This cap closes the lower end of a weld clamp's 50 mm bore, 8 bar cylinder and ends the piston's opening stroke; 2,000 are made a year. Taking the barrel's end face and axis as datum, four M6 socket bolts pass through on a 46.5 mm square, a 47.5 × 1.5 O-ring seals in the bore, and the piston stops 6.8 mm above the face with its 16 mm spear reaching 12.2 mm below it. The cap must hold a 16 × 22 × 5.2 cushion seal round the spear, a 34 × 42 × 3 buffer ring under the piston, an M10 × 1 cushion needle from the front (6 mm body, 1.5 mm tip), G1/4 connections at the left and rear, the rear one plugged on an 18 mm sealing ring, and an axial G1/8 plug that gives access for a 6 mm key.

Everything except the bolts crowds round the spear, so I lay the cap out from its centre. An 18 mm chamber, 13.5 mm deep below the datum, leaves 1.3 mm under the spear's tip. The cushion seal sits in a 22 mm groove at its mouth, and both air ports and the needle lead into it from three sides.

The body is 64 mm square and 25 mm high. That height takes the rear port's 19 mm sealing seat with 1.5 mm to spare at the top. Above it a 49.9 × 6 mm spigot carries the O-ring.

The buffer ring lies 2 mm deep and stands 1 mm proud. A notch 3 mm wide runs beneath it, so air can reach the piston's rim while the piston rests there. Trapped air enters a 2.5 mm hole and leaves past the needle.

Sawn square bar of 6061-T6 needs no die; it is turned on both faces, milled on its sides, corners and notch, drilled and hard anodised.

CAD program (OpenSCAD, mm):

```openscad
// Bottom cap. z = 0 is its underside and the barrel's end face lies at z = 25; +Y is the front and -X the left.

$fn = 96;
eps = 0.01;

TIE_PITCH = 46.5;  // pitch of ISO 15552 size 50
TIE_HOLE = 6.6;
TIE_SINK = 7;
CAP_W = 64;
CAP_H = 25;
CAP_R = 4;
CAP_PORT_H = 14;
SPIGOT_D = 49.9;
SPIGOT_L = 6;
SPIGOT_ROOT = 47.6;
SPIGOT_LAND = 2.5;
GLAND_W = 2;
PORT_D = 13.16;
PORT_PITCH = 1.337;
PORT_DEPTH = 15;
PLUG_SEAT_D = 19;
PLUG_RING_T = 1.5;
AIR_D = 5;
ACCESS_D = 9.73;
ACCESS_PITCH = 0.907;
ACCESS_SEAT_D = 15;
ACCESS_SEAT = 4.2;
CUSHION_BORE = 18;
CUSHION_FLOOR = 11.5;
CUSHION_GROOVE_D = 22;
CUSHION_GROOVE_W = 5.2;
CUSHION_MOUTH = 20;
CUSHION_LAND = 1.2;
NEEDLE_THREAD = 10;
NEEDLE_PITCH = 1;
NEEDLE_D = 6;
NEEDLE_SEAT = 2;
BLEED_D = 2.5;
BLEED_Y = 14;
BUMPER_BORE = 34;
BUMPER_D = 42;
BUMPER_SUNK = 2;
BUMPER_STRETCH = 1;
// a notch under the bumper lets air reach the piston's rim while it rests there
VENT_W = 3;
VENT_DEPTH = 3;
VENT_PAST = 1;
CAP_TOP = CAP_H + SPIGOT_L;

function round1(x) = round(x * 10) / 10;

// A hole up along z from the origin, with its lead-in chamfer and 140 degree point.
module bore(d, depth, drill, drill_depth, lead = 0, point = true) {
    r = d / 2;
    core = drill / 2;
    rotate_extrude()
        polygon([
            [0, -eps], [r + lead, -eps], [r + lead, 0], [r, lead], [r, depth],
            [core, depth], [core, drill_depth],
            [0, drill_depth + (point ? core * tan(20) : 0)]
        ]);
}

module tapped(d, depth, pitch, lead = 0.4)
    bore(d, depth, round1(d - pitch + 0.01), depth + round1(1.6 * pitch), lead);

module reamed(d, depth, lead = 0.4)
    bore(d, depth, d - 0.2, depth + 1, lead);

module drilled(d, depth)
    bore(d, depth, d, depth);

module sunk(d, depth, lead = 0)
    bore(d, depth, d, depth, lead, point = false);

// A G1/4 port and its air way to a depth of reach, starting at the depth sink of its spot face.
module port(reach, sink = 0) {
    translate([0, 0, sink]) tapped(PORT_D, PORT_DEPTH, PORT_PITCH);
    translate([0, 0, sink + PORT_DEPTH]) drilled(AIR_D, reach - sink - PORT_DEPTH);
}

// Pilot for the barrel, with its O-ring groove and lead-in.
module spigot() {
    r = SPIGOT_D / 2;
    root = SPIGOT_ROOT / 2;
    land = SPIGOT_LAND;
    rotate_extrude()
        polygon([
            [0, -eps], [r, -eps], [r, land], [root, land],
            [root, land + GLAND_W], [r, land + GLAND_W],
            [r, SPIGOT_L - 0.5], [r - 0.5, SPIGOT_L], [0, SPIGOT_L]
        ]);
}

CUSHION_SEAT = CAP_TOP - CUSHION_LAND - CUSHION_GROOVE_W;
BUMPER_GROOVE = [BUMPER_BORE + BUMPER_STRETCH, BUMPER_D + BUMPER_STRETCH];
VENT = [BUMPER_GROOVE[0] / 2 - VENT_PAST + VENT_W / 2, BUMPER_GROOVE[1] / 2 + VENT_PAST - VENT_W / 2];
CAP_AIR_L = (CAP_W - CUSHION_BORE) / 2 + 1;

module cushion() {
    r = CUSHION_BORE / 2;
    groove = CUSHION_GROOVE_D / 2;
    mouth = CUSHION_MOUTH / 2;
    lip = CAP_TOP - CUSHION_LAND;
    rotate_extrude()
        polygon([
            [0, CUSHION_FLOOR], [r, CUSHION_FLOOR], [r, CUSHION_SEAT],
            [groove, CUSHION_SEAT], [groove, lip], [mouth, lip],
            [mouth, CAP_TOP + eps], [0, CAP_TOP + eps]
        ]);
}

module bumper_groove() {
    inner = BUMPER_GROOVE[0] / 2;
    outer = BUMPER_GROOVE[1] / 2;
    rotate_extrude()
        translate([inner, CAP_TOP - BUMPER_SUNK])
            square([outer - inner, BUMPER_SUNK + eps]);
}

module vent()
    translate([0, 0, CAP_TOP - VENT_DEPTH])
        linear_extrude(VENT_DEPTH + eps)
            hull()
                for (x = VENT) translate([x, 0]) circle(d = VENT_W);

module cap_holes() {
    // ties
    for (i = [-1, 1], j = [-1, 1])
        translate([i * TIE_PITCH / 2, j * TIE_PITCH / 2, 0]) {
            sunk(11, TIE_SINK, 0.3);
            translate([0, 0, TIE_SINK]) drilled(TIE_HOLE, CAP_H - TIE_SINK + 0.5);
        }

    // access
    sunk(ACCESS_SEAT_D, ACCESS_SEAT);
    translate([0, 0, ACCESS_SEAT])
        tapped(ACCESS_D, CUSHION_FLOOR - ACCESS_SEAT + eps, ACCESS_PITCH);

    // side port
    translate([-CAP_W / 2, 0, CAP_PORT_H]) rotate([0, 90, 0])
        port(CAP_AIR_L);

    // rear port
    translate([0, -CAP_W / 2, CAP_PORT_H]) rotate([-90, 0, 0]) {
        sunk(PLUG_SEAT_D, PLUG_RING_T);
        port(CAP_AIR_L, PLUG_RING_T);
    }

    // needle
    translate([0, CAP_W / 2, CAP_PORT_H]) rotate([90, 0, 0]) {
        tapped(NEEDLE_THREAD, 9, NEEDLE_PITCH);
        translate([0, 0, 11]) reamed(NEEDLE_D, 7.5);
        translate([0, 0, 19.5]) drilled(NEEDLE_SEAT, 4);
    }

    // bleed
    translate([0, BLEED_Y, CAP_TOP]) rotate([180, 0, 0])
        drilled(BLEED_D, CAP_TOP - CAP_PORT_H - 1);
}

module cap()
    difference() {
        union() {
            linear_extrude(CAP_H)
                offset(r = CAP_R)
                    square(CAP_W - 2 * CAP_R, center = true);
            translate([0, 0, CAP_H]) spigot();
        }
        cushion();
        bumper_groove();
        vent();
        cap_holes();
    }

cap();
```
